The shaft of an air-driven rotary table is yours. Two hardened racks, module 1, 20 degrees, push it from ±Y with 153 N each, in opposite directions; 1 mm of travel must turn it 7.16 degrees. Rack tips are 7.5 mm from the axis, roots 9.75, with a tooth centred on the Y axis. Heights are from the base. Rack tips span 11.4 to 20.6. Bearings: 12 x 21 x 5 from 2.5, and 25 x 37 x 7 from 33.5, inner ring 28.8 outside; the upper takes 137 N of thrust. The housing is open to 22 mm diameter up to 29.5, then 34. The table lands at 38.5, with six M4 screws on an 18 mm circle from 45 degrees and a 3 mm pin on that circle at 255. Tubes need 8 mm through the middle. It is lowered blind into mesh. Our hobs are 32 mm. 20,000 a year.

The travel fixes the pitch radius at 8 mm, so module 1 means 16 teeth. The racks stand 0.5 mm further out than normal, and a profile shift of 0.5 fills that and avoids undercut. The teeth are 9 mm long, from 11 to 20, to match the racks' flats. A 9 mm hole leaves 2.75 mm under the tooth roots and 1.3 mm at the foot's grinding relief.

The racks are hard, so I use 42CrMo4, turned, hobbed and induction hardened at the teeth. A square shoulder above the teeth would meet the hob. The neck flares instead on a 16.25 mm arc, which clears the 32 mm hob by 0.25 mm, up to a 27 mm flange under the inner ring.

Both journals are ground in one holding. The head is 0.012 mm over 25 and pressed in, since it carries the thrust. The foot slides in the lower bearing. Cones sunk into the gaps' lower ends point the teeth, so they find the racks unseen.

The part in build123d (millimetres):

```python
"""Pinion. Heights are those above the base."""

from math import acos, cos, degrees, pi, radians, sin, sqrt, tan
from build123d import *

EDGE = 0.3  # lead-in of seats and mouth of tapped holes
PITCH = {2: 0.4, 4: 0.7, 5: 0.8, 6: 1, 10: 1.5}  # ISO 261 coarse threads
DRILL_POINT = 140
DRILL_PAST = 2  # pitches of core hole under a blind thread
REAM_SHORT = 0.5  # drilled hole under a blind reamed one
CENTRING_DEPTH = 2.5
BIG_BORE = 25
BIG_W = 7
SMALL_BORE = 12
SMALL_W = 5
BIG_Z, SMALL_Z = 33.5, CENTRING_DEPTH
BIG_TOP, SMALL_TOP = BIG_Z + BIG_W, SMALL_Z + SMALL_W
BEARING_PRESS = 0.012  # more would take up the balls' play; each bearing also lies between two shoulders
HEAD_D, FOOT_D = BIG_BORE + BEARING_PRESS, SMALL_BORE - 0.01  # ground journals: the head is pressed in (m5), the foot slides (g5)
FOOT_FLOAT = 0.3
MODULE, TEETH, PRESSURE_ANGLE, SHIFT, BACKLASH = 1, 16, 20, 0.5, 0.04  # backlash off each member
PITCH_R = MODULE * TEETH / 2
TIP_R, ROOT_R = PITCH_R + MODULE * (SHIFT + 1), PITCH_R + MODULE * (SHIFT - 1.25)
FOOT_Z, FOOT_TOP, GEAR_Z, GEAR_W = 3, SMALL_TOP + FOOT_FLOAT, 11, 9
GEAR_TOP = GEAR_Z + GEAR_W
NECK_D, FLANGE_D = 14, 27
HOB_D = 32  # DIN 58411; the neck flares to the flange on an arc that stays clear of the hob at the end of its cut
FLARE_R, FLARE_CENTRE = ROOT_R + HOB_D / 2 - NECK_D / 2, ROOT_R + HOB_D / 2
ENTRY_D, ENTRY_R, ENTRY_ANGLE = 3.2, 9.2, 60  # a cone sunk into the lower end of each gap points the teeth, which then find the racks' gaps
RUNOUT_W, RUNOUT_DEPTH = 0.8, 0.2  # grinding reliefs
HOLLOW_D = 9  # way for the user's tubes and wires
TABLE_Z = BIG_TOP - 2  # the table's pilot lands here, 2 mm below the top of the upper bearing's inner ring
HUB_SCREWS, HUB_THREAD, HUB_PCD, HUB_ANGLE = 6, 4, 18, 45
HUB_THREAD_DEPTH = 5.6
PIN_D = 3
PIN_DEPTH = 4
PIN_ANGLE = HUB_ANGLE + 210
UP = (Align.CENTER, Align.CENTER, Align.MIN)


def polar(radius, angle):
    return (radius * cos(radians(angle)), radius * sin(radians(angle)))


HUB_HOLES = [polar(HUB_PCD / 2, HUB_ANGLE + 360 / HUB_SCREWS * k) for k in range(HUB_SCREWS)]
PIN_AT = polar(HUB_PCD / 2, PIN_ANGLE)
TOOTH_ENTRIES = [polar(ENTRY_R, 360 / TEETH * k) for k in range(TEETH)]
BASE = Plane((0, 0, 0), x_dir=(1, 0, 0), z_dir=(0, 0, -1))


def turned(profile):
    """A solid about Z from (radius, z) corners."""
    with BuildPart(mode=Mode.PRIVATE) as part:
        with BuildSketch(Plane.XZ) as half:
            Polygon(*profile, align=None)
        revolve(half.sketch, Axis.Z)
    return part.part


def point_length(d):
    return d / 2 / tan(radians(DRILL_POINT / 2))


def drilled_hole(d, depth):
    return turned([(0, 0), (0, -depth - point_length(d)), (d / 2, -depth), (d / 2, 0)])


def tapped_hole(d, depth):
    """A blind thread with its countersink and core hole, from z = 0 down."""
    core, drilled = d - PITCH[d], depth + DRILL_PAST * PITCH[d]
    return turned([(0, 0), (0, -drilled - point_length(core)), (core / 2, -drilled), (core / 2, -depth), (d / 2, -depth), (d / 2, -EDGE), (d / 2 + EDGE, 0)])


def mouth(d, size=EDGE, angle=45):
    """The lead-in of a hole, from z = 0 down."""
    depth = size / tan(radians(angle))
    return turned([(0, 0), (0, -depth), (d / 2, -depth), (d / 2 + size, 0)])


def ring(bore, outside, height):
    with BuildPart(mode=Mode.PRIVATE) as part:
        Cylinder(outside / 2, height, align=UP)
        Hole(bore / 2)
    return part.part


def gear_outline():
    """Involute teeth, with a gap on each of the X and Y axes."""
    base = PITCH_R * cos(radians(PRESSURE_ANGLE))
    thickness = MODULE * (pi / 2 + 2 * SHIFT * tan(radians(PRESSURE_ANGLE))) - BACKLASH

    def involute(radius):
        pressure = acos(min(base / radius, 1))
        return tan(pressure) - pressure

    def half_angle(radius):
        return degrees(thickness / 2 / PITCH_R + involute(PITCH_R) - involute(radius))

    radii = [base + (TIP_R - base) * (k / 5) ** 2 for k in range(6)]
    step = 360 / TEETH
    with BuildSketch(mode=Mode.PRIVATE) as gear:
        with BuildLine():
            for middle in [step * (k + 0.5) for k in range(TEETH)]:
                rising = [polar(r, middle - half_angle(r)) for r in radii]
                falling = [polar(r, middle + half_angle(r)) for r in reversed(radii)]
                root = half_angle(base)
                Line(polar(ROOT_R, middle - root), rising[0])
                Spline(*rising)
                ThreePointArc(rising[-1], polar(TIP_R, middle), falling[0])
                Spline(*falling)
                Line(falling[-1], polar(ROOT_R, middle + root))
                ThreePointArc(polar(ROOT_R, middle + root), polar(ROOT_R, middle + step / 2), polar(ROOT_R, middle + step - root))
        make_face()
    return gear.sketch


def flare_z(radius):
    """The height at which the pinion's flare has this radius."""
    return GEAR_TOP + sqrt(FLARE_R ** 2 - (FLARE_CENTRE - radius) ** 2)


foot, head, neck, flange, hollow = FOOT_D / 2, HEAD_D / 2, NECK_D / 2, FLANGE_D / 2, HOLLOW_D / 2
with BuildPart() as pinion:
    with BuildSketch(Plane.XZ):
        with BuildLine():
            Polyline((flange, flare_z(flange)), (flange, BIG_Z), (head, BIG_Z), (head, TABLE_Z - EDGE), (head - EDGE, TABLE_Z), (hollow, TABLE_Z),
                     (hollow, FOOT_Z), (foot - EDGE, FOOT_Z), (foot, FOOT_Z + EDGE), (foot, FOOT_TOP), (neck, FOOT_TOP), (neck, GEAR_TOP))
            RadiusArc((neck, GEAR_TOP), (flange, flare_z(flange)), FLARE_R)
        make_face()
    revolve(axis=Axis.Z)
    with BuildSketch(Plane.XY.offset(GEAR_Z)):
        add(gear_outline())
        Circle(hollow, mode=Mode.SUBTRACT)
    extrude(amount=GEAR_W)
    with Locations(*[(x, y, GEAR_Z) for x, y in TOOTH_ENTRIES]):
        Cone(ENTRY_D / 2, 0, ENTRY_D / 2 / tan(radians(ENTRY_ANGLE / 2)), align=UP, mode=Mode.SUBTRACT)
    for d, z in ((SMALL_BORE, FOOT_TOP - RUNOUT_W), (BIG_BORE, BIG_Z)):
        with Locations((0, 0, z)):
            add(ring(d - 2 * RUNOUT_DEPTH, d + 1, RUNOUT_W), mode=Mode.SUBTRACT)
    with Locations((0, 0, TABLE_Z), BASE.offset(-FOOT_Z)):
        add(mouth(HOLLOW_D), mode=Mode.SUBTRACT)
    with Locations((0, 0, TABLE_Z)):
        with Locations(*HUB_HOLES):
            add(tapped_hole(HUB_THREAD, HUB_THREAD_DEPTH), mode=Mode.SUBTRACT)
        with Locations(PIN_AT):
            add(drilled_hole(PIN_D, PIN_DEPTH + REAM_SHORT), mode=Mode.SUBTRACT)
            add(mouth(PIN_D), mode=Mode.SUBTRACT)

result = pinion.part
```
